- Column of a table stand for a prosthetic hand. It joins foot to wrist and houses battery and wiring.
- Heights are from its lower end. The foot's shoulder is at 0 and the wrist's at 181 mm. Both shoulders are about 57 mm across, and both have 52.7 mm spigots that enter the column, 14 mm at the foot and 12 mm at the wrist.
- Wrist: four M4 button-head screws (heads 7.6 mm) at 0, 90, 180 and 270°, height 174. Foot: two M4 at 45 and 135°, height 7.
- Two M16 push buttons at 0 and 180°, height 144, and an M16 switch at 90°, height 132. They bring their own curved seats.
- Charging socket with M8 barrel and 10 mm flat head at 270°, height 28.
- Worst load: 300 N sideways, 99 mm above the upper end, with the foot held.
- Indoors, handled daily; 150 a year.

Two spigots of 52.7 mm and shoulders of 57 mm point straight to stock tube, 57 × 2 mm, with its 53 mm bore left as drawn. I saw it to 181 mm and mill the holes in V-blocks, so only the ends, the holes and their seats are machined. Anodised 6061 stands up to handling.

The load is small for this section. At the foot screws 300 N × 273 mm is 82 N m, which gives about 20 MPa with the holes and their seats taken out.

The foot joint must hold that load from every side, so I add two M4 to the brief's pair, at 225 and 315°, height 7. With the pair at 45 and 135° alone, a push towards 90° tips the tube over an edge only 8 mm from both screws. There 300 N × 280 mm = 84 N m would ask 10 kN of them, more than two M4 bear, so the tube would lean about 1.2° until it jams on the spigot, which has 0.3 mm of play. With four, the far pair has a lever of 49 mm and takes 0.9 kN a screw. Pushed straight towards one screw, the tube asks 1.0 kN of the opposite one, with the two at the sides helping. On 4 mm of screw and 1.4 mm of wall that is about 180 MPa, which 6061-T6 bears. If the heads slip first, the 0.25 mm round each screw lets the tube lean 0.3°. The foot's designer is asked for two more M4 threads to match, at 225 and 315°.

A flat head on a round tube would bear on a line. The four wrist screws and the four foot screws therefore get 8 mm spot faces and the charging socket one of 10.4 mm. Each is 0.6 mm deep, which cleans up the full circle and leaves 1.4 mm of wall. The foot screws need theirs most: without them the heads could work loose where the moment is largest. The buttons need only plain 16.2 mm holes, because their seats follow the curve. The M4 holes are 4.5 mm.

CAD program (build123d, mm):

```python
"""Stand tube. Heights here are from the foot's underside, 18 mm below the tube's lower end; only WRIST_SCREW_Z is from RIM."""

import math
from build123d import *

CLEAR = {1.6: 1.8, 2: 2.3, 2.5: 2.9, 3: 3.4, 4: 4.5}
RIM = 200  # height of the wrist face
FOOT_H = 18
FOOT_SCREW_Z, FOOT_SCREW_ANGLES = 25, (45, 135, 225, 315)  # all round, so that a push from any side has a long lever to some
TUBE_D = 57
TUBE_WALL = 2
LIP = 1
TUBE_R, TUBE_BORE_R = TUBE_D / 2, TUBE_D / 2 - TUBE_WALL
SPOT_R = TUBE_R - 0.6  # spot faces under the screws' heads and the socket
WRIST_SCREW_Z, WRIST_SCREW_ANGLES = -8, (0, 90, 180, 270)
JACK_Z, JACK_ANGLE, JACK_HOLE = 46, 270, 8.2  # for a 5.5 x 2.1 barrel socket, M8 x 1
BUTTON_HOLE = 16.2
BUTTONS = {"open": (180, 162), "close": (0, 162), "power": (90, 150)}  # angle, height
CUT = Mode.SUBTRACT
FAR = 60  # default reach of a cut, past the tube's outside


def polar(r, angle, z=None):
    x, y = r * math.cos(math.radians(angle)), r * math.sin(math.radians(angle))
    return (x, y) if z is None else (x, y, z)


def disc(radius, u=0, v=0):
    return Face(Wire([Edge.make_circle(radius, Plane((u, v, 0)))]))


def prism(outline, axis, start, end):
    """The outline, drawn in (y, z), (x, z) or (x, y), extruded along "x", "y" or "z"."""
    plane, way = {"x": (Plane.YZ, 1), "y": (Plane.XZ, -1), "z": (Plane.XY, 1)}[axis]
    return Solid.extrude(plane.offset(way * start).location * outline, plane.z_dir * way * (end - start))


def pad(outline, axis, start, end, mode=Mode.ADD, at=Location()):
    add(at * prism(outline, axis, start, end), mode=mode)


def pocket(outline, axis, start=-FAR, end=FAR, at=Location()):
    pad(outline, axis, start, end, CUT, at)


def radial(angle, r, z):
    """On the tube: z points outward and y up."""
    return Plane(polar(r, angle, z), x_dir=polar(1, angle + 90, 0), z_dir=polar(1, angle, 0)).location


def tube_holes():
    """Angle, height, diameter and spot face of each hole in the tube."""
    return [*((a, RIM + WRIST_SCREW_Z, CLEAR[4], 8) for a in WRIST_SCREW_ANGLES), *((a, FOOT_SCREW_Z, CLEAR[4], 8) for a in FOOT_SCREW_ANGLES),
            (JACK_ANGLE, JACK_Z, JACK_HOLE, 10.4), *((a, z, BUTTON_HOLE, 0) for a, z in BUTTONS.values())]


with BuildPart() as tube:
    with BuildSketch(Plane.XY.offset(FOOT_H)):
        Circle(TUBE_R)
        Circle(TUBE_BORE_R, mode=CUT)
    extrude(amount=RIM - LIP - FOOT_H)
    for angle, z, d, spot in tube_holes():
        pocket(disc(d / 2), "z", -6, 2, radial(angle, SPOT_R, z))
        if spot:
            pocket(disc(spot / 2), "z", 0, 2, radial(angle, SPOT_R, z))

result = tube.part
```
